A pane of toughened glass, 485 mm wide, 4 mm thick and 5 kg in weight, is held without glue in a wooden door frame, and a soft lining is wanted for its top and bottom edges, two a door and 6,000 a year. The frame's groove is 6 mm wide, 11 mm deep and 491 mm long at its floor; the pane's edge should stand 3 mm above that floor, though the glass may be 1 mm oversize at each edge. Similar linings on the upright edges meet this one in the corners, and the pane must not rattle when the door springs open.

One extruded section can grip the glass, centre it and give way where it is oversize. I make it an H in TPE, as wide and as deep as the groove.

Two legs reach 8 mm along the faces of the pane. They lean in by 0.3 mm each at the tips, and that squeeze stops the rattle. A 1 mm web runs under the pane's edge. Below it two feet, 2 mm high and 1 mm thick, stand on the groove's floor, so the web can sink between them when the glass is too large. At the bottom the feet carry 50 N over 485 mm, about 0.05 N/mm².

The ends are mitred at 45 degrees to close the corners against the upright linings. That makes the piece 491 mm long at the floor and 469 mm at the mouth of the groove. Since it is simply cut from the coil, a change of door width needs no new tool.

The model, in FreeCAD:

```python
"""Short gasket.

It runs along x. y = 0 is the door's outer edge, so the groove's floor is at y = 45; z = 0 is the middle of the pane's thickness.
"""

import FreeCAD as App
import Part
from FreeCAD import Vector

WIDTH = 610
COVER = 12
BOARD = 15
HALF = WIDTH / 2 - COVER - BOARD
REVEAL = 2.5
OVERLAY = BOARD - REVEAL
DOOR_WIDTH = 2 * (HALF + OVERLAY)
STILE = 56
GROOVE = 6
GROOVE_DEPTH = 11
PANE, PANE_PLAY, GASKET, GASKET_GRIP = 4, 3, 1, 0.3  # the gasket's two feet centre the pane and give to its tolerance
PANE_EDGE = STILE - GROOVE_DEPTH + PANE_PLAY
GASKET_HALF = [(PANE_EDGE, PANE / 2), (STILE, PANE / 2 - GASKET_GRIP), (STILE, GROOVE / 2), (STILE - GROOVE_DEPTH, GROOVE / 2),
               (STILE - GROOVE_DEPTH, PANE / 2), (PANE_EDGE - GASKET, PANE / 2)]
GASKET_SECTION = GASKET_HALF + [(y, -z) for y, z in reversed(GASKET_HALF)]


def mitre(part, length):
    """Cuts both ends of the part that is being built."""
    points = [Vector(x, y, -GROOVE) for x, y in [(0, 0), (length, 0), (length / 2, length / 2)]]
    triangle = Part.Face(Part.makePolygon(points + points[:1])).extrude(Vector(0, 0, 2 * GROOVE))
    return part.common(triangle)


length = DOOR_WIDTH

section = [Vector(0, y, z) for y, z in GASKET_SECTION]
gasket = Part.Face(Part.makePolygon(section + section[:1])).extrude(Vector(length, 0, 0))

result = mitre(gasket, length)
Part.show(result)
```
